Lid of a pump's air cavity, and the place where the air hose joins.
- Datum: the housing's machined face, 74 x 105 mm, with four 5/16-18 holes at (±25.5, ±40.5).
- The cavity's mouth is a cross, 58 x 46 and 28 x 72 mm. Air at 7 bar.
- Gasket: 1.5 mm nitrile, to be held at 1.25 mm, with a 42 mm hole in the middle and 13.5 mm holes round the screws.
- Through the middle hole rise two posts of the pilot valve, 4.5 x 14.5 mm at their tops, centred at (±14, 0). They must be held exactly 1.25 mm above the datum, against a rubber gasket beneath them.
- Hose connection: 1/2 in NPT female, facing outwards. Fitters pull hard on it.
- Outdoors, -20 to 80 °C.
- One per pump, 5,000 a year.

Two gaskets depend on how far this lid goes down, so screw torque mustn't decide it. Four collars, 12.8 mm across and 1.25 mm high, stand round the screws and bear on the housing. They pass through the gasket's holes, and the faced underside between them holds the posts at the right height.

Pressure on the cavity's mouth is about 3400 x 0.7 = 2.4 kN, or 0.6 kN a screw. The plate is only 6 mm thick, so ribs carry the load. Two diagonal ribs tie the port to the screw bosses, which also takes the hose's pull. A rib along each long side carries the gasket's load to the bosses and keeps it off the port.

Ribs, bosses and tapered screw holes all draw one way, which suits an A380 die casting. Only the underside and the thread are machined. The port's boss is 31 mm across and 18 mm high, with 15.5 mm of thread.

CAD program (FreeCAD, mm):

```python
"""Inlet cap. z = 0 is its faced underside, 1.25 mm above the housing's face; z points outward."""

import math
import FreeCAD as App
import Part
from FreeCAD import Vector

NPT_1_2 = (21.22, 1.814, 18.256)
NPT_TAPER = 1 / 16
PORT_CHAMFER = 0.4  # beyond the major diameter
STOCK = 0.5  # on machined faces of the die castings
CLEAR_D = 8.7
COLLAR_D = 12.8
INLET_BOLTS = [(i * 25.5, j * 40.5) for i in (-1, 1) for j in (-1, 1)]
INLET_W, INLET_H, INLET_R, INLET_BOSS, INLET_PORT, INLET_THREAD, INLET_RIB_X = 74, 105, 11.5, 31, 18, 15.5, 31
GASKET_GAP = 1.25


def bore(places, d, start, depth, taper):
    """Drafted holes or bosses that run from a height, down if the depth is negative."""
    length = abs(depth)
    return [
        Part.makeCone(
            d / 2,
            d / 2 - length * math.tan(math.radians(taper)),
            length,
            Vector(x, y, start),
            Vector(0, 0, math.copysign(1, depth)),
        )
        for x, y in places
    ]


def small_end(thread, length):
    """The major diameter of a pipe thread, that far from its mouth."""
    return round(thread[0] - length * NPT_TAPER, 2)


def pipe_port(mouth, thread, length, depth):
    """A chamfered NPT port. Its thread is cut on the 1:16 taper, and stands here plain, as wide as its small end."""
    wide, r, hole = thread[0] / 2 + PORT_CHAMFER, small_end(thread, length) / 2, thread[2] / 2
    profile = [(0, 0), (wide, 0), (r, r - wide), (r, -length), (hole, -length), (hole, -depth), (0, -depth), (0, 0)]
    wire = Part.makePolygon([Vector(x, 0, mouth + z) for x, z in profile])
    return Part.Face(wire).revolve(Vector(0, 0, 0), Vector(0, 0, 1), 360)


def outline(z, inset):
    """The cap's rounded outline at a height, drawn in by its draft."""
    x, y = INLET_W / 2 - INLET_R, INLET_H / 2 - INLET_R
    arcs = [
        Part.makeCircle(INLET_R - inset, Vector(i * x, j * y, z), Vector(0, 0, 1), 90 * n, 90 * (n + 1))
        for n, (i, j) in enumerate([(1, 1), (-1, 1), (-1, -1), (1, -1)])
    ]
    edges = []
    for n, arc in enumerate(arcs):
        following = arcs[(n + 1) % 4]
        edges += [arc, Part.makeLine(arc.Vertexes[-1].Point, following.Vertexes[0].Point)]
    return Part.Wire(edges)


def drafted_rib(length, width, height, taper):
    """A rib along x, centred on the origin, with drafted sides. Its ends are square, to be buried in bosses."""
    foot = width / 2
    top = foot - height * math.tan(math.radians(taper))
    section = [(-foot, 0), (foot, 0), (top, height), (-top, height), (-foot, 0)]
    wire = Part.makePolygon([Vector(-length / 2, y, z) for y, z in section])
    return Part.Face(wire).extrude(Vector(length, 0, 0))


def inlet_casting():
    plate = Part.makeLoft(
        [outline(-STOCK, 0), outline(6.5 - STOCK, 6.5 * math.tan(math.radians(2)))], True, True
    )
    parts = bore(INLET_BOLTS, 18, 0, INLET_BOSS, 1.2) + bore([(0, 0)], 31, 0, INLET_PORT, 1.5)
    for x, y in INLET_BOLTS[:2]:
        rib = drafted_rib(2 * math.hypot(x, y), 7, INLET_PORT - 0.5, 2)
        rib.rotate(Vector(0, 0, 0), Vector(0, 0, 1), math.degrees(math.atan2(y, x)))
        parts.append(rib)
    # ribs over the gasket's long sides keep its load off the port
    for s in (1, -1):
        rib = drafted_rib(INLET_BOLTS[1][1] - INLET_BOLTS[0][1], 6, INLET_PORT - 0.5, 2)
        rib.rotate(Vector(0, 0, 0), Vector(0, 0, 1), 90)
        rib.translate(Vector(s * INLET_RIB_X, 0, 0))
        parts.append(rib)
    parts += bore(INLET_BOLTS, COLLAR_D + 3 * STOCK, 0, -(GASKET_GAP + STOCK), 5)
    return (
        plate.multiFuse(parts)
        .cut(bore(INLET_BOLTS, CLEAR_D + 1.5, INLET_BOSS, -(INLET_BOSS + GASKET_GAP + STOCK), 1.3))
        .cut(bore([(0, 0)], NPT_1_2[2] - 0.6, INLET_PORT, -(INLET_PORT + STOCK), 1.5))
    )


collar_ends = Part.makeBox(
    INLET_W + 2,
    INLET_H + 2,
    2 * STOCK,
    Vector(-(INLET_W + 2) / 2, -(INLET_H + 2) / 2, -GASKET_GAP - 2 * STOCK),
)

# the collars that stay bear on the housing, and so set the squeeze of both gaskets
gasket_face = Part.makeBox(
    INLET_W + 2,
    INLET_H + 2,
    GASKET_GAP,
    Vector(-(INLET_W + 2) / 2, -(INLET_H + 2) / 2, -GASKET_GAP),
).cut([Part.makeCylinder(COLLAR_D / 2, GASKET_GAP, Vector(x, y, -GASKET_GAP)) for x, y in INLET_BOLTS])

result = (
    inlet_casting()
    .cut(collar_ends)
    .cut(gasket_face)
    .cut(pipe_port(INLET_PORT, NPT_1_2, INLET_THREAD, INLET_PORT))
    .removeSplitter()
)
Part.show(result)
```
